Please design the holder for a robot's battery pack, a cylinder 14.5 mm thick, 53 mm long and 22 g. It lies along x on a circuit board 1.6 mm thick, which can be drilled and reached from below.

Datum: board top, under the pack's middle. A plate covers everything at z = 16. Hexagon posts, 5.5 mm across flats with flats facing ±y, stand at (−33, −4), (33, −4), (16, 12) and (−16, −20). A connector fills x = −29 to −14 from y = 11 outward. Otherwise the board is free to y = ±14.

The pack goes in from above before the plate is fitted. It must stay put when the robot is turned over, and come out with two fingers. Its leads leave the sleeve on the +y side, between x = −23 and −16, sloping up at 35°, and arch over to the connector. Dry classroom, 5,000 a year.

Height is tight: 16 mm for a 14.5 mm pack. A 1.2 mm floor puts the pack's top at 15.7 mm. The tray is 57 mm long, between the end posts, and 17.6 mm wide, which clears the post at (16, 12) by 0.45 mm.

The long sides drop to 6.7 mm over about 47 mm, so that fingers can take hold of the pack. In the middle of each side a finger 8 mm wide stands up and snaps over it. Each lip catches 0.5 mm. With 1.2 mm thickness and 9 mm of length, the strain is 1.5 × 1.2 × 0.5/9² = 1.1%, within ABS's reach.

Injection moulding suits these springs. Windows in the floor let the core form the lips' undersides, so the tool has no slides.

Two bosses at (24, 11) and (−14, −11), in the free corners, take 2.2 mm thread-forming screws from below.

The model, in FreeCAD:

```python
"""Cell holder."""

import math

import FreeCAD as App
import Part
from FreeCAD import Vector

DRAFT = 1  # degrees, on moulded walls
SHUT_OFF = 3  # degrees, on the edges of openings where a mould's halves slide shut on each other
SHUT_OFF_SLOPE = math.tan(math.radians(SHUT_OFF))
TAPPER_PILOT = 1.7
CORNER_R = 0.5  # inside corners of mouldings
DEEP_DRAFT = 0.6  # degrees, on the holder's tall thin walls
CELL_D = 14.5
CELL_L = 53
HOLDER_L, HOLDER_W, HOLDER_H, HOLDER_FLOOR, HOLDER_SILL, HOLDER_GAP = 57, 17.6, 15, 1.2, 6.7, 47
CELL_UP, CELL_ROOM = HOLDER_FLOOR + CELL_D / 2, CELL_D + 0.3
FINGER_W, FINGER_ROOT, FINGER_H, FINGER_SLIT = 8, 2.2, 13, 1  # two fingers snap over the cell
FINGER_LIP, FINGER_LIP_W, FINGER_LIP_UP = 0.5, 6, CELL_UP + 2.8
HOLDER_BOSSES, HOLDER_BOSS_D, HOLDER_BOSS_H = [(24, 11), (-14, -11)], 5, 6


def rounded_rectangle(length, width, r, z):
    """A centred wire at height z."""
    x, y, k = length / 2, width / 2, r * (1 - math.sqrt(0.5))
    curves = [
        Part.LineSegment(Vector(r - x, -y, z), Vector(x - r, -y, z)),
        Part.Arc(Vector(x - r, -y, z), Vector(x - k, k - y, z), Vector(x, r - y, z)),
        Part.LineSegment(Vector(x, r - y, z), Vector(x, y - r, z)),
        Part.Arc(Vector(x, y - r, z), Vector(x - k, y - k, z), Vector(x - r, y, z)),
        Part.LineSegment(Vector(x - r, y, z), Vector(r - x, y, z)),
        Part.Arc(Vector(r - x, y, z), Vector(k - x, y - k, z), Vector(-x, y - r, z)),
        Part.LineSegment(Vector(-x, y - r, z), Vector(-x, r - y, z)),
        Part.Arc(Vector(-x, r - y, z), Vector(k - x, k - y, z), Vector(r - x, -y, z)),
    ]
    return Part.Wire([c.toShape() for c in curves])


def drafted_block(length, width, r, z, height, draft):
    """A rounded block that narrows upwards by the draft."""
    d = height * math.tan(math.radians(draft))
    bottom = rounded_rectangle(length, width, r, z)
    top = rounded_rectangle(length - 2 * d, width - 2 * d, r - d, z + height)
    return Part.makeLoft([bottom, top], True, True)


def slot(x, y, r, z):
    """A wire round the boss at x, y that reaches in under the tray."""
    inner = y - math.copysign(HOLDER_BOSS_D, y)
    low, high = min(y, inner), max(y, inner)
    curves = [
        Part.Arc(Vector(x + r, high, z), Vector(x, high + r, z), Vector(x - r, high, z)),
        Part.LineSegment(Vector(x - r, high, z), Vector(x - r, low, z)),
        Part.Arc(Vector(x - r, low, z), Vector(x, low - r, z), Vector(x + r, low, z)),
        Part.LineSegment(Vector(x + r, low, z), Vector(x + r, high, z)),
    ]
    return Part.Wire([c.toShape() for c in curves])


def prism(points, direction):
    return Part.Face(Part.makePolygon(points + points[:1])).extrude(direction)


def trapezoid(width, height, angle, z=0):
    """A trapezoid standing on z, right across the holder; width is that of its wider end."""
    inset = height / math.tan(math.radians(angle))
    bottom = width / 2 + min(inset, 0)
    top = width / 2 - max(inset, 0)
    outline = [(-bottom, z), (bottom, z), (top, z + height), (-top, z + height)]
    return prism([Vector(x, -HOLDER_W, h) for x, h in outline], Vector(0, 2 * HOLDER_W, 0))


def both_sides(outline, half_length):
    """A y, z outline drawn out along x, and its mirror image."""
    side = prism([Vector(-half_length, y, z) for y, z in outline], Vector(2 * half_length, 0, 0))
    return side.fuse(side.mirror(Vector(0, 0, 0), Vector(0, 1, 0)))


def edges_across(shape, z):
    return [e for e in shape.Edges if e.BoundBox.YLength > HOLDER_W and abs(e.CenterOfMass.z - z) < 1e-4]


def holder_windows():
    """The room under each finger's lip, open through the floor."""
    wall, lip, flare = CELL_ROOM / 2 + 0.12, CELL_D / 2 - FINGER_LIP, FINGER_LIP_UP * SHUT_OFF_SLOPE
    windows = both_sides(
        [(lip - 1 - flare, 0), (wall + 0.1, 0), (wall, CELL_UP + 0.5), (lip, FINGER_LIP_UP), (lip - 1, FINGER_LIP_UP)],
        FINGER_W,
    )
    return windows.common(trapezoid(FINGER_LIP_W + 0.2 + 2 * flare, FINGER_LIP_UP, 90 - SHUT_OFF))


lip = CELL_D / 2 - FINGER_LIP
tray = drafted_block(HOLDER_L, HOLDER_W, 1.8, 0, HOLDER_H, DEEP_DRAFT)
boss_top_r = HOLDER_BOSS_D / 2 - HOLDER_BOSS_H * math.tan(math.radians(DRAFT))
for x, y in HOLDER_BOSSES:
    boss = Part.makeLoft([slot(x, y, HOLDER_BOSS_D / 2, 0), slot(x, y, boss_top_r, HOLDER_BOSS_H)], True, True)
    tray = tray.fuse(boss)
tray = tray.removeSplitter()
tray = tray.cut(drafted_block(CELL_L + 1, CELL_ROOM, CORNER_R, HOLDER_FLOOR, HOLDER_H, -DEEP_DRAFT))

# room to take hold of the cell, and a slit on each side of the fingers
gap = trapezoid(HOLDER_GAP, HOLDER_H, 90 + DRAFT, HOLDER_SILL)
gap = gap.makeFillet(1.5, edges_across(gap, HOLDER_SILL))
gap = gap.fuse(trapezoid(FINGER_W + 2 * FINGER_SLIT, HOLDER_SILL, 90 + DRAFT, FINGER_ROOT))
gap = gap.cut(trapezoid(FINGER_W, FINGER_H - FINGER_ROOT, 90 - DRAFT, FINGER_ROOT)).removeSplitter()
gap = gap.makeFillet(0.4, edges_across(gap, FINGER_ROOT))
tray = tray.cut(gap)

# the lips, with their lead-in
wall = CELL_ROOM / 2 + 0.5
lips = both_sides(
    [(wall, CELL_UP), (wall, FINGER_H), (wall - 0.3, FINGER_H), (lip, FINGER_LIP_UP + 0.4), (lip, CELL_UP)],
    FINGER_LIP_W / 2,
)
tray = tray.fuse(lips).removeSplitter()
tray = tray.cut(holder_windows())
for x, y in HOLDER_BOSSES:
    tray = tray.cut(Part.makeCylinder(TAPPER_PILOT / 2, HOLDER_BOSS_H, Vector(x, y, 0)))

result = tray.removeSplitter()
Part.show(result)
```
